- Takes 25 N m, reversing, at up to 6,000 rpm and turns it through 90 degrees. Datum: crossing of the two axes; Z along this shaft.
- Mates with a 19-tooth spiral mitre gear, module 2.5, left-hand 35-degree spiral, face 10, on a spindle 24.5 thick at the crossing.
- Housing bore round the gear: 48.5.
- Roller bearing, bore 17, Z 27.5 to 39.5; it takes the forward thrust of 1,000 N. Forward is anticlockwise, seen from the tang end.
- Ball bearing, bore 17, Z 92 to 99; then a lock nut M17 x 1, 8.7 long.
- Sleeve bore between the bearings: 25.
- Lip seal for a 15 mm track, Z 111 to 118.
- Drive tang with a 14 mm bore from Z 118.5 to 130.5, and a 5 mm cross pin at Z 124.
- Bearings, nut, seal and tang all go on from the tang end.
- Runs in grease; 1,000 a year.

Only 6 mm separates the gear's end face from the spindle, so no nut can hold a loose gear there. I cut the teeth on the shaft itself.

- 20MnCr5 gives hard teeth and seal track over a tough core. The case stops at the end of the track, so the pin hole stays soft; the thread is masked.
- The shaft is turned, its teeth are milled, and after carburising it is ground and the flanks lapped.
- The rim is turned down to 48 to clear its bore.
- A 24 mm boss behind the gear backs the roller bearing. Both journals are 17.015 for a press fit, with 16.6 between them to ease the first bearing past.
- Thread 17, track 15 and tang seat 13.99 step down, so everything goes on from one end.
- At the pin hole, torsion is 25,000 / (π x 14³ / 16 - 5 x 14² / 6) = 67 MPa.

CAD program (FreeCAD, mm):

```python
"""Input shaft. The hand is such that forward cutting thrusts the gear into the roller bearing."""

import FreeCAD as App
import Part
from FreeCAD import Vector
from math import acos, asin, atan, cos, hypot, log, pi, radians, sin, tan

TIGHT = 0.015
PUSH = 0.01
FACE = 60
B30203 = (17, 40, 13.25, 12, 11)
B7903 = (17, 30, 7)
INPUT_SEAL = (15, 30, 7)
MODULE, TEETH, TOOTH_FACE, ADDENDUM, DEDENDUM, BACKLASH, CROWN = 2.5, 19, 10, 2.1, 2.6, 0.08, 0.012
PITCH_CONE, SPIRAL, PRESSURE = radians(45), radians(35), radians(20)
GEAR_D = 48
GEAR_FRONT = 18.25
HUB = 26
HEEL = MODULE * TEETH / 2 / sin(PITCH_CONE)
TOE, MID_FACE = HEEL - TOOTH_FACE, HEEL - TOOTH_FACE / 2
TIP_CONE, ROOT_CONE = PITCH_CONE + atan(ADDENDUM / HEEL), PITCH_CONE - atan(DEDENDUM / HEEL)
INPUT_SHOULDER, UPPER_SHOULDER, SHAFT_TOP = 27.5, 92, 130.5
LOWER_SHOULDER, UPPER_TOP = INPUT_SHOULDER + B30203[2], UPPER_SHOULDER + B7903[2]
SHAFT_BOSS = 24
JOURNAL = B30203[0] + TIGHT
SHAFT_D = 16.6
TANG_BORE = 14
CENTRE_DEPTH = 2.5
STEP_TOP = FACE + 58
PIN_D = 5
PIN = FACE + 64
SHAFT_THREAD = (17, 1, UPPER_TOP + 1, UPPER_TOP + 9.5)
TANG_TURN = 45


def on_cone(distance, angle):
    """(diameter, z) of a gear's cone of that angle, where it meets the end cone at this distance from the apex."""
    slant = distance / cos(angle - PITCH_CONE)
    return 2 * slant * sin(angle), slant * cos(angle)


TOE_CONE, BACK_CONE = TOE / cos(PITCH_CONE), HEEL / cos(PITCH_CONE)  # where they meet the axis
GEAR_RIM = [on_cone(TOE, TIP_CONE), (GEAR_D, GEAR_D / 2 / tan(TIP_CONE)), (GEAR_D, BACK_CONE - GEAR_D / 2), (2 * (BACK_CONE - HUB), HUB)]
GEAR_DISH = [GEAR_RIM[0], (2 * (TOE_CONE - GEAR_FRONT), GEAR_FRONT)]
SHAFT_OUT = [*GEAR_RIM, (SHAFT_BOSS, HUB, 0.5), (SHAFT_BOSS, INPUT_SHOULDER), (JOURNAL, INPUT_SHOULDER), (JOURNAL, LOWER_SHOULDER - 1),
             (SHAFT_D, LOWER_SHOULDER), (SHAFT_D, UPPER_SHOULDER - 1), (JOURNAL, UPPER_SHOULDER), (JOURNAL, UPPER_TOP),
             (SHAFT_THREAD[0], SHAFT_THREAD[2]), (SHAFT_THREAD[0], SHAFT_THREAD[3]), (INPUT_SEAL[0], SHAFT_THREAD[3] + 1),
             (INPUT_SEAL[0], STEP_TOP), (TANG_BORE - PUSH, STEP_TOP + 1.2), (TANG_BORE - PUSH, SHAFT_TOP, 0.8)]
SHAFT_IN = [*GEAR_DISH, (2 * CENTRE_DEPTH * tan(radians(30)), GEAR_FRONT), (0, GEAR_FRONT + CENTRE_DEPTH)]
SHAFT_RELIEF = (15.6, UPPER_TOP - 0.5, SHAFT_THREAD[2])


def chamfered(contour, inside=False):
    """The contour with its chamfers written out as points."""
    across = 10 if inside else -10
    row = [(contour[0][0] + across, contour[0][1]), *contour, (contour[-1][0] + across, contour[-1][1])]
    points = []
    for before, (d, z, *size), after in zip(row, row[1:], row[2:]):
        for other in (before, after) if size else ():
            share = size[0] / hypot((other[0] - d) / 2, other[1] - z)
            points.append((d + (other[0] - d) * share, z + (other[1] - z) * share))
        if not size:
            points.append((d, z))
    return points


def polygon(points):
    """A face in the XZ plane with these (x, z) corners."""
    return Part.Face(Part.makePolygon([Vector(x, 0, z) for x, z in [*points, points[0]]]))


def turned(outside, inside=(), grooves=()):
    """A round body: its outer contour, less its bore and its outer grooves."""
    faces = []
    for contour in (outside, inside):
        if contour:
            points = [(d / 2, z) for d, z in chamfered(contour, contour is inside) if d]
            faces.append(polygon([(0, contour[0][1]), *points, (0, contour[-1][1])]))
    for root, start, end in grooves:
        faces.append(polygon([(root / 2, start), (root * 1.5, start), (root * 1.5, end), (root / 2, end)]))
    profile = faces[0]
    for face in faces[1:]:
        profile = profile.cut(face)
    return profile.Faces[0].revolve(Vector(0, 0, 0), Vector(0, 0, 1), 360)


def flank_point(z, cone, side, hand):
    """A point of a tooth gap's flank at height z: a crowned spherical involute, wound on a spiral of constant angle."""
    distance, radius = z / cos(cone), z * tan(cone)
    base = asin(sin(PITCH_CONE) * cos(atan(tan(PRESSURE) / cos(SPIRAL))))
    involute = [acos(cos(a) / cos(base)) / sin(base) - acos(tan(base) / tan(a)) for a in (cone, PITCH_CONE)]
    along, up = 2 * (distance - MID_FACE) / TOOTH_FACE, (cone - PITCH_CONE) / (TIP_CONE - PITCH_CONE)
    half_gap = (pi + BACKLASH / MODULE) / (2 * TEETH) + involute[0] - involute[1] + CROWN * (along**2 + up**2 / 2) / radius
    angle = hand * tan(SPIRAL) / sin(PITCH_CONE) * log(distance / MID_FACE) + side * half_gap
    return Vector(radius * cos(angle), radius * sin(angle), z)


def spline(points):
    curve = Part.BSplineCurve()
    curve.interpolate(points)
    return curve.toShape()


def bevel_gear(blank, hand, first_gap):
    first, last = on_cone(TOE, TIP_CONE)[1] - 0.5, on_cone(HEEL, ROOT_CONE)[1] + 0.5
    cones = [ROOT_CONE + (TIP_CONE - ROOT_CONE) * share for share in (0.11, 0.3, 0.55, 0.8, 1.15)]
    sections = []
    for z in [first + (last - first) * k / 5 for k in range(6)]:
        left, right = ([flank_point(z, cone, side, hand) for cone in cones] for side in (1, -1))
        sections.append(Part.Wire([
            spline(right),
            Part.LineSegment(right[-1], left[-1]).toShape(),
            spline(left[::-1]),
            spline([left[0], flank_point(z, ROOT_CONE, 0, hand), right[0]]),  # round root
        ]))
    gap = Part.makeLoft(sections, True, False, False, 8)
    gaps = [gap.rotated(Vector(0, 0, 0), Vector(0, 0, 1), first_gap + 360 * k / TEETH) for k in range(TEETH)]
    # the seam of the tip cone crosses tooth lands: join their halves
    gear = Part.ShapeUpgrade.UnifySameDomain(blank.cut(gaps))
    gear.build()
    return gear.shape()


shaft = bevel_gear(turned(SHAFT_OUT, SHAFT_IN, [SHAFT_RELIEF]), 1, 180 - TANG_TURN)
shaft = shaft.cut(Part.makeCylinder(PIN_D / 2, 2 * TANG_BORE, Vector(-TANG_BORE, 0, PIN), Vector(1, 0, 0)))

result = shaft
Part.show(result)
```
